A gearbox's rubber mount has to stand in front of the crossmember that carries it, on a seat level with the top edge of an upright rail 4.76 mm thick and 49 mm deep. The mount's foot is 60 mm square and held from below by two 3/8 in screws, 38.5 mm apart across the car; its centre is 36 mm ahead of the rail's front face and must adjust by 12 mm either way, with up to 1,780 N pressing down. The piece is welded to the rail's front face. For location the rail has two slots, 5.8 mm wide and 11.5 mm high, 47 mm either side of the centre line and 23 mm below the seat, closed at the back by another piece's flanges. Linkage runs 60 mm from the centre line on both sides. The yearly need is 600, and the piece lives in road salt.

This is a short cantilever, so I want depth at the rail and a flat top. A channel with its flanges down gives both and sheds water. It is laser cut from 4.76 mm S355MC and bent twice on the press brake. At 99 mm wide it clears the linkage, and its flanges line up with the rail's slots.

The flanges are 37 mm high at the rail and fall to 22 mm at the nose, 66 mm out, which still lies on the bending die. With the screws at the front of their travel, 1,780 N at 51 mm makes 91 N·m; the root section of about 3,300 mm³ sees 28 MPa.

Two slots, 40 x 14 mm, give the screws 30 mm of travel, and they stay 13 mm from the bends so that bending doesn't distort them. A 3/8 in hex head is 14.3 mm across flats, barely wider than the slot, so each screw needs a hardened flat washer, 25.4 mm across, to bridge it. A tab on each flange locates the shelf. It is only 4 mm long, so it can't touch what closes the slot and hold the shelf off the rail.

The part in CadQuery (millimetres):

```python
"""Shelf, drawn upside down: its seat is at Z = 0 and its flanges point up.

The rail's front face is at Y = 0, and the nose points to -Y.
"""

import cadquery as cq

T = 4.76  # 3/16 in
BEND_R = 5  # inside radius of the bends
OUTER_R = BEND_R + T
FLANGE_END_H = 22  # the low ends of the flanges must lie on the die
TENON_W = 10.5
LEAD_IN = 1
FLANGE_TENON_Z = 73  # near the rail's neutral axis; only its distance from SEAT_Z, 23, counts here
SHELF_TENON_L = 4  # ends inside the rail, clear of the flange that closes its slot
SEAT_Z = 50  # the rails' crown is flush with the shelf's seat, so that the mount slides over it
CHANNEL_W = 99
SHELF_L, SHELF_ROOT_H, SHELF_NOSE_R = 66, 37, 3
MOUNT_PITCH = 38.5  # the two 3/8-16 UNC screws of the standard rubber transmission mount
MOUNT_SLOT_L, MOUNT_SLOT_W, MOUNT_SLOT_Y = 40, 14, 36


def tenon(length):
    """A tenon along Y, as wide as the channel, with a lead-in at both ends."""
    return cq.Workplane("XY").box(CHANNEL_W, length, TENON_W).edges("|X").chamfer(LEAD_IN)


def channel(height, length):
    """The shelf's channel, along Y, open upward."""
    inside = (
        cq.Workplane("XY", origin=(0, 0, T))
        .box(CHANNEL_W - 2 * T, length, height, centered=(True, False, False))
        .edges("|Y and <Z")
        .fillet(BEND_R)
    )
    return (
        cq.Workplane("XY")
        .box(CHANNEL_W, length, height, centered=(True, False, False))
        .edges("|Y and <Z")
        .fillet(OUTER_R)
        .cut(inside)
    )


# The flanges fall toward the nose, as gussets, and have a tenon at the rail
side = (
    cq.Workplane("YZ", origin=(-CHANNEL_W / 2, 0, 0))
    .polyline([(0, 0), (0, SHELF_ROOT_H), (-SHELF_L, FLANGE_END_H), (-SHELF_L, 0)])
    .close()
    .extrude(CHANNEL_W)
    .edges("|X and <Y")
    .edges(">Z")
    .fillet(SHELF_NOSE_R)
    .union(tenon(2 * SHELF_TENON_L).translate((0, 0, FLANGE_TENON_Z - SEAT_Z)))
)

mount_slots = (
    cq.Workplane("XY", origin=(0, -MOUNT_SLOT_Y, 0))
    .rarray(MOUNT_PITCH, 1, 2, 1)
    .slot2D(MOUNT_SLOT_L, MOUNT_SLOT_W, 90)
    .extrude(T)
)

shelf = (
    channel(SHELF_ROOT_H, SHELF_L + SHELF_TENON_L)
    .translate((0, -SHELF_L, 0))
    .intersect(side)
    .cut(mount_slots)
)

result = shelf
```
